This is the upper cover on the long side of an indoor transformer case. It closes the wall and lets the warm air out. Heights are from the floor, distances from either end of the 1778 mm case.

- The opening runs between posts at 63 mm, and from 991 to 1826 mm high. No 12 mm finger may pass round the cover.
- Each post has a 5 mm pin, 11 mm behind the case face, 1726 mm high, reaching from 63 to 79 mm. The cover must hang on both pins when its screws are out.
- M6 threads stand at 81 mm, heights 1049, 1406 and 1763, and end 2 mm behind the face. Their screws also earth the cover, on seats that are kept bare.
- A baffle, 1374 mm wide inside, is fixed behind the cover. It rises from 1570 mm, leaning inward 35° from the vertical, to a screen at 1736 mm with 0.103 m² of opening, which must stay the tightest point.
- Baffle and screen weigh 6 kg. Two fitters carry the whole, 35 kg at most.
- Yearly need: 200.

The cover must hang by itself, pass the air and stay light enough for two people. It is 2 mm steel sheet, laser cut, bent and powder coated, with the seats of its six screw heads masked so that the screws earth it. The sheet weighs about 20 kg, so the whole comes to 26 kg.

**Outline.** At 1640 × 828 mm it leaves 6 mm at each side, 1 mm below and 6 mm above. The upper gap lets it rise as it comes off its pins. Flanges 20 mm deep on all four edges stiffen the large flat sheet.

**Hanging.** Each side flange has a notch, open to the rear. Its upper edge rests on the pin and falls 18° toward the mouth, so the cover's own weight draws it against the case. The lower edge flares at 45° to lead the pin in. Once hung, the six 7 mm screw holes stand before their threads.

**Outlet.** The slot is 1374 × 135 mm, or 0.185 m². It starts at the foot of the baffle and stops 31 mm below the screen. But the air must first pass between the slot's upper edge and the baffle, where 135 × sin 35° leaves 77.4 mm, or 0.106 m². That is more than the screen's 0.103 m², so the screen is the tightest point. A slot 116 mm high would leave only 66.5 mm there, or 0.091 m², which is 11% less than the screen.

The model, in CadQuery:

```python
"""Upper long panel. The origin is the middle of its outer face, 1406 above the floor; y points up and z out of the case."""

from math import cos, radians, tan
import cadquery as cq

LENGTH = 1778
FRAME_H = 1928
SHEET = 2
POST_W = 63
RAIL_GAP = 1
PANEL_H, PANEL_GAP, MIDDLE_H = 828, 6, 54
PANEL_SCREW_IN = 81
PANEL_SCREW_PITCH = 357
PANEL_DEEP = 20
HOOK_RISE, HOOK_DEEP, HOOK_SLOPE, HOOK_FLARE, HOOK_PLAY = 320, 11, 18, 45, 0.5  # of the pins on which a panel hangs
SLOT_Z, SLOT_H, SLOT_IN = 1570, 135, 202  # high enough that the air has more room between slot and baffle than in the screen
CLEAR = {4: 4.5, 6: 7, 8: 9, 10: 11, 12: 13.5, 16: 18, 20: 22, 30: 33}
HOOK_PIN_D = 5
PANEL_IN = POST_W + PANEL_GAP
MIDDLE_Z = FRAME_H / 2
UPPER_Z = MIDDLE_Z + MIDDLE_H / 2 + RAIL_GAP + PANEL_H / 2
BOTH = (-1, 1)


def channel(width, deep, thickness, radius, length):
    """A folded channel along y: its back on the xy plane, its flanges toward -z."""
    outer = (
        cq.Workplane("XY", origin=(0, 0, -deep))
        .box(width, length, deep, centered=(True, True, False))
        .edges("|Y and >Z")
        .fillet(radius + thickness)
    )
    inner = (
        cq.Workplane("XY", origin=(0, 0, -deep))
        .box(width - 2 * thickness, length, deep - thickness, centered=(True, True, False))
        .edges("|Y and >Z")
        .fillet(radius)
    )
    return outer.cut(inner)


def pan(span, height, thickness=SHEET):
    """A sheet between two posts, flanged inward all round with open corners."""
    width, bend = span - 2 * PANEL_IN, 2 * thickness
    lengthwise = channel(height, PANEL_DEEP, thickness, thickness, width - 2 * bend).rotate((0, 0, 0), (0, 0, 1), 90)
    upright = channel(width, PANEL_DEEP, thickness, thickness, height - 2 * bend)
    return lengthwise.union(upright)


def hook_notch():
    """The corners of the notch in a side flange, as height on the panel and depth behind its face, and the radius at its root.
    Its upper edge lies on the pin and falls toward the mouth, so that the panel's weight draws it in; the lower edge leads the pin in."""
    slope, flare, radius = radians(HOOK_SLOPE), radians(HOOK_FLARE), HOOK_PIN_D / 2
    root = HOOK_DEEP - radius - HOOK_PLAY
    run = PANEL_DEEP + SHEET - root
    top = HOOK_RISE + radius / cos(slope) + (HOOK_DEEP - root) * tan(slope)
    foot = top - HOOK_PIN_D - 2 * HOOK_PLAY
    return [(top - run * tan(slope), root + run), (top, root), (foot, root), (foot - run * tan(flare), root + run)], radius


def hooked_pan(span):
    """A panel's blank. It hangs on a pin of each post, with its screw holes before their threads."""
    corners, radius = hook_notch()
    notch = (
        cq.Workplane("YZ")
        .polyline([(y, -deep) for y, deep in corners])
        .close()
        .extrude(span / 2, both=True)
        .edges("|X and >Z")
        .fillet(radius)
    )
    return (
        pan(span, PANEL_H)
        .cut(notch)
        .copyWorkplane(cq.Workplane("XY"))
        .pushPoints(panel_screws(span))
        .hole(CLEAR[6])
    )


def panel_screws(span):
    return [(s * (span / 2 - PANEL_SCREW_IN), k * PANEL_SCREW_PITCH) for s in BOTH for k in (-1, 0, 1)]


span = LENGTH

blank = hooked_pan(span)
slot = (
    cq.Workplane("XY")
    .box(span - 2 * SLOT_IN, SLOT_H, PANEL_DEEP)
    .translate((0, SLOT_Z + SLOT_H / 2 - UPPER_Z, 0))
)

result = blank.cut(slot)
```
